In a diffusion pump this part turns rising oil vapour downward and outward as the lowest ring jet. Depths are measured down from the shoulder that carries it.

- Carrier: a chimney with a 62 mm neck above a shoulder 63.5 mm across. No vapour may pass between them.
- Chimney below: 89 mm outside at its rim. Three prongs with a 35° cone (to the axis) start 12.6 mm down at that diameter; about 0.5 mm of vertical room is needed over them. Between the prongs the rim's outer edge is 14.9 mm down, and vapour leaves there through a 1.6 mm gap.
- Barrel: 114.65 mm bore. The jet needs 5 to 8 mm between this part and the wall.
- Silicone oil vapour at 230 °C, vacuum, acetone, alcohol.
- 200 a year.

The vapour has to leave at 35° to the axis, parallel to the prongs, so the part is an open cone with a flat crown. That shape spins easily over one former, which suits 200 a year better than press tools. 3003 aluminium is soft enough for it, and is left bare for the vacuum.

The crown is flat out to about 69 mm and has a 62.2 mm hole. It slips over the neck with 0.2 mm play, rests on the shoulder, and is welded there to close the joint.

From the crown the inside widens to 100 mm at the rim, 20 mm down. At 89 mm diameter it lies 12.1 mm down, which gives the 0.5 mm over the prongs and the 1.6 mm gap, measured square to the cone, between them. With 1.21 mm sheet the rim ends 6.3 mm from the barrel wall.

The corner between crown and cone has a 2.5 mm inside radius, about two thicknesses, so the sheet isn't thinned sharply there.

CAD program (build123d, mm):

```python
"""Lower skirt, drawn upside down: z = 0 is the face that rests on the shoulder, and depths run up."""

from collections import namedtuple
from math import radians, tan
from build123d import *

SEAT_PLAY = 0.2
Stage = namedtuple("Stage", "foot_d wall d seat_z throat lift crown_d rim_d notch_angle")
OUTER = Stage(108, 1.52, 89, 178, 1.6, 0.5, 72, 100, 90)
MIDDLE = Stage(63.5, 2, 62, 213, 1.4, 0.5, 43, 76, 0)
SHEET = 1.21
CONE = 35
CROWN_R = 2.5
SLOPE = tan(radians(CONE))


def nozzle_line(stage, hole):
    """The inside of a spun nozzle as (radius, depth), from its centre hole to its rim."""
    depth = (stage.rim_d - stage.crown_d) / 2 / SLOPE
    with BuildLine(mode=Mode.PRIVATE) as inside:
        FilletPolyline((hole / 2, 0), (stage.crown_d / 2, 0), (stage.rim_d / 2, depth), radius=CROWN_R)
    return inside.wire()


stage = OUTER
hole = MIDDLE.d + SEAT_PLAY

with BuildPart() as cone:
    with BuildSketch(Plane.XZ):
        with BuildLine():
            add(nozzle_line(stage, hole))
        sweep(Edge.make_line((hole / 2, 0), (hole / 2, -SHEET)))
    revolve()

result = cone.part
```
